This block holds a luminescence reader's optics and two reagent tips above the wells. Datum: optical axis at the block's underside; x right, y rear, z up, mm.

- Mount: flat top at z 12.2, opening x −52.1 to 12.1, y ±24.1, corner radius 6.1, M3 threads at (−49, ±30) and (17, ±30).
- Quartz rod 10×27, with a 12.7×3 filter above, changed with tweezers. M3 screws at ±(10, 5) hold its cover at z 42, others at ±(19, −7) the detector.
- Aperture disc: flat underneath, on a 6 mm shaft at x −42. Pressed down 1, it turns 90°; its 4 mm ball, 1.7 proud, stops 28 out at ±45°.
- Tips: 1.6 across, 1/4-28 fittings (200 N mm) clamping a fixed collar 5.1×3, whose underside is 32.5 from the tip's end, ends at z 0.5; y −2.8 leaning 20° forward, y 10.8 leaning 10° back.
- Lamp board: face x 24, z 26, M2.5 screws at y ±13, over 8×2 glass.

No stray light; ethanol. 200 a year.

Rod, tips and aperture must keep their places to each other, so I cut their seats in a single block. It is milled from 6061-T6 aluminium and anodised black. A 64 × 48 mm spigot drops through the mount, and a flange rests on top.

The rod stands in a 10.2 mm bore, on the ledge where this narrows to 9 mm. Above it the filter has a seat 13 mm wide and 3.1 mm deep, with notches for tweezers. A 2 mm hole leads the lamps' light into the rod's side.

Each tip is guided by a 1.7 mm hole near its end, which aims it; higher up the hole widens to 3 mm. The lowest 4 mm opens into pockets 11 and 6.5 mm wide, so a hanging drop cannot creep up round the tip.

The disc's ball runs in a groove 1 mm deep between two conical seats. Turning lowers the disc by 1.7 − 1 = 0.7 mm, within its 1 mm press, and the cones centre the ball.

The part in CadQuery (millimetres):

```python
"""Head."""

import math
import cadquery as cq

SKIRT = 54
PLATE_T = 6
LAP = 2
WALL_H = 60
FLOOR = SKIRT + PLATE_T
WALL_Z = FLOOR - LAP
WALL_TOP = WALL_Z + WALL_H
DECK_TOP = WALL_TOP - LAP + PLATE_T
HEAD_Z = 115.8
HEAD_STEP = 21
HEAD_H = 42
HEAD_X, HEAD_Y, TOWER, SPIGOT_X, SPIGOT_Y = (-56, 24), (-34, 34), (48, 50), (-52, 12), (-24, 24)
HEAD_HOLES = [(x, y) for x in (-49, 17) for y in (-30, 30)]
MOUNT_TOP = DECK_TOP + PLATE_T
RING_D = 12.7
RING_BORE = 9
RING_SEAT = 3.1
ROD_D = 10
ROD_L = 27
ROD_SEAT = RING_SEAT + 0.2 + ROD_L
RETAINER_HOLES = [(10, 5), (-10, -5)]
ADAPTER_HOLES = [(19, -7), (-19, 7)]
DIAL_X = -42
DIAL_TURN = 90
INDEX_R, BALL_D, BALL_PROUD, GROOVE_DEPTH = 28, 4, 1.7, 1  # between its notches the disc hangs 0.7 low, and still clears a microplate 15 mm high beneath it
KNOB_BORE = 6.05
TIPS = [(-2.8, 20), (10.8, -10)]
TIP_Z = 0.5
TIP_ROOMS = (11, 6.5)
GUIDE_D, GUIDE_TOP, PORT_FLOOR, PORT_FACE, PORT_SEAT = 1.7, 15, 32.5, 41, 8  # along the tip, from its end
LAMP_Z = 26
LAMP_HOLES = (-13, 13)
LAMP_POCKET = 4.5
GREY_GLASS = (8, 2)
PITCH = {2.5: 0.45, 3: 0.5, 4: 0.7, 5: 0.8, 6: 1, 8: 1, 12: 1.5}
UNF_D = 6.35
CENTRE = [(0, 0)]


def patch(x, y, radius, z, height):
    return (
        cq.Workplane("XY", origin=(sum(x) / 2, sum(y) / 2, z))
        .rect(x[1] - x[0], y[1] - y[0])
        .extrude(height)
        .edges("|Z")
        .fillet(radius)
    )


def tapped(body, points, d, depth):
    """A blind thread over its deeper core hole."""
    return body.pushPoints(points).cboreHole(d - PITCH[d], d, depth, depth + 2 * PITCH[d])


def on_dial(radius, turn):
    angle = math.radians(turn * DIAL_TURN / 2)
    return DIAL_X + radius * math.cos(angle), radius * math.sin(angle)


INDEX = [on_dial(INDEX_R, turn) for turn in (-1, 0, 1)]
NOTCH_R = BALL_PROUD - GROOVE_DEPTH + (math.sqrt(2) - 1) * BALL_D / 2  # the ball seats as the disc meets the head

shoulder = MOUNT_TOP - HEAD_Z
tower = (
    cq.Workplane("XY", origin=(0, 0, HEAD_STEP))
    .rect(*TOWER)
    .extrude(HEAD_H - HEAD_STEP)
    .edges("|Z")
    .fillet(3)
)
head = (
    patch(SPIGOT_X, SPIGOT_Y, 6, 0, shoulder)
    .union(patch(HEAD_X, HEAD_Y, 3, shoulder, HEAD_STEP - shoulder))
    .union(tower)
)

head = (
    head.copyWorkplane(cq.Workplane("XY", origin=(0, 0, HEAD_STEP)))
    .pushPoints([(DIAL_X, 0)])
    .hole(KNOB_BORE, HEAD_STEP)
    .pushPoints(HEAD_HOLES)
    .hole(3.4, HEAD_STEP)
)

head = (
    head.copyWorkplane(cq.Workplane("XY", origin=(0, 0, HEAD_H)))
    .pushPoints(CENTRE)
    .cboreHole(RING_BORE, ROD_D + 0.2, ROD_SEAT, HEAD_H)
)
head = tapped(head, RETAINER_HOLES + ADAPTER_HOLES, 3, 6)

# the filter's seat, with a notch for tweezers at each side
head = (
    head.pushPoints(CENTRE)
    .hole(RING_D + 0.3, RING_SEAT)
    .pushPoints(CENTRE)
    .slot2D(20, 4.5, -30)
    .cutBlind(-RING_SEAT)
)

# the dial's ball runs in this groove between its two conical notches
inner, outer = INDEX_R - (BALL_D + 0.1) / 2, INDEX_R + (BALL_D + 0.1) / 2
head = (
    head.copyWorkplane(cq.Workplane("XY"))
    .moveTo(*on_dial(inner, -1))
    .threePointArc(on_dial(inner, 0), on_dial(inner, 1))
    .tangentArcPoint(on_dial(outer, 1), relative=False)
    .threePointArc(on_dial(outer, 0), on_dial(outer, -1))
    .tangentArcPoint(on_dial(inner, -1), relative=False)
    .close()
    .cutBlind(GROOVE_DEPTH)
)
for y, d in zip((0, TIPS[1][0]), TIP_ROOMS):
    head = head.pushPoints([(0, y)]).circle(d / 2).cutBlind(4)
head = (
    head.copyWorkplane(cq.Workplane("YX", origin=(0, 0, GROOVE_DEPTH)))
    .pushPoints([(y, x) for x, y in INDEX[::2]])
    .cskHole(1.5, 2 * NOTCH_R, 90, 2.5)
)

for y, angle in TIPS:  # 1/4-28 flat-bottom ports
    port = (
        cq.Workplane("XY", origin=(0, y, TIP_Z))
        .transformed(rotate=(angle, 0, 0))
        .transformed(offset=(0, 0, PORT_FACE))
    )
    head = head.copyWorkplane(port).circle(PORT_SEAT / 2).cutBlind(15)
    for d, depth in (
        (UNF_D, 7.1),
        (5.45, PORT_FACE - PORT_FLOOR),
        (3, PORT_FACE - GUIDE_TOP),
        (GUIDE_D, PORT_FACE),
    ):
        head = head.pushPoints(CENTRE).hole(d, depth)

head = (
    head.copyWorkplane(cq.Workplane("YZ", origin=(HEAD_X[1], 0, LAMP_Z)))
    .pushPoints(CENTRE)
    .hole(GREY_GLASS[0] + 3.2, 1.2)  # for an O-ring 8 x 1.5 under the board
    .pushPoints(CENTRE)
    .cboreHole(2, GREY_GLASS[0] + 0.2, LAMP_POCKET, HEAD_X[1] - 4)
)
head = tapped(head, [(x, 0) for x in LAMP_HOLES], 2.5, 5.5)

result = head
```
